Cables cross each folding knee of the robot's roof in a tall loop. Something must hold the top of that loop clear of the links while they swing, and that is your part. Four a year.

It sits on the face of an upright aluminium post, 60 wide and 20 thick. Datum: the middle of four M4 threads in that face, at x = ±20, y = ±26, with z out from the face. Up to five cables of 10 mm pass across in x, side by side in a loose bundle. Their middle should run 30 to 40 out from the face, and 5 to 10 above the datum.

A round sensor, 58 across, sits on the same post, centred at y = 76. Nothing limits the part sideways or outward.

The cables weigh little and slide a few centimetres at each fold. Indoors.

Four pieces with an eye standing up from a foot would be a lot of milling for almost no load. I print them in PA12 powder, where the shape costs nothing extra and the nylon is kind to sliding cables.

The foot is 88 x 74 and 8 thick, with four 4.5 holes over the post's threads. It ends at y = 37, 10 short of the sensor.

A rib 16 thick stands across its middle, 62 high. Its eye is 40 in diameter, centred 34 out and 8 above the datum. Five 10 mm cables bundle to about 30, so they can shift as the roof folds. The least material round the eye is 8, at the top; the rounded rims bring it down to 4 at the rib's two faces. Between rib and screw heads there is 8.5, enough for the key.

Both rims of the eye are rounded to a radius of 4. The cables bend down over them as they slide, and square edges would wear their sheaths.

The part in FreeCAD (millimetres):

```python
"""Loop holder."""

import FreeCAD as App
import Part
from FreeCAD import Vector

PX = Vector(1, 0, 0)
PZ = Vector(0, 0, 1)
BOTH = (1, -1)
CLEAR = {3: 3.4, 4: 4.5, 5: 5.5, 6: 6.6, 8: 9, 10: 11}
Z_LOWER = 1815
Z_UPPER = 2140
ROW_GAP = Z_UPPER - Z_LOWER
HOLDER_Y, HOLDER_T, HOLDER_EYE = ROW_GAP - 76, 8, 34
HOLDER_SCREWS = [(20 * a, HOLDER_Y + 26 * b) for a in BOTH for b in BOTH]


def holes(part, d, depth, normal, points):
    """Holes into the face that looks along normal."""
    for p in points:
        part = part.cut(Part.makeCylinder(d / 2, depth, Vector(*p), normal * -1))
    return part


plate = Part.makeBox(88, 74, HOLDER_T, Vector(-44, -37, 0))
plate = plate.makeFillet(4, [e for e in plate.Edges if e.BoundBox.ZLength > HOLDER_T - 0.1])

points = [(-37, 0), (37, 0), (37, HOLDER_EYE + 28), (-22, HOLDER_EYE + 28)]
outline = Part.makePolygon([Vector(-8, y, z) for y, z in points + points[:1]])
web = Part.Face(outline).extrude(PX * 16)
top_corners = [
    e for e in web.Edges
    if e.CenterOfMass.z > HOLDER_EYE + 27.9 and e.BoundBox.YLength < 0.1
]
web = web.makeFillet(20, top_corners)

part = plate.fuse(web).removeSplitter()
part = holes(part, 40, 16, PX, [(8, 8, HOLDER_EYE)])
rims = sorted(part.Edges, key=lambda e: e.Length)[-2:]
part = part.makeFillet(4, rims)  # the eye's rims, the longest edges: the cables slide over them
part = holes(part, CLEAR[4], HOLDER_T, PZ, [(x, y - HOLDER_Y, HOLDER_T) for x, y in HOLDER_SCREWS])

result = part
Part.show(result)
```
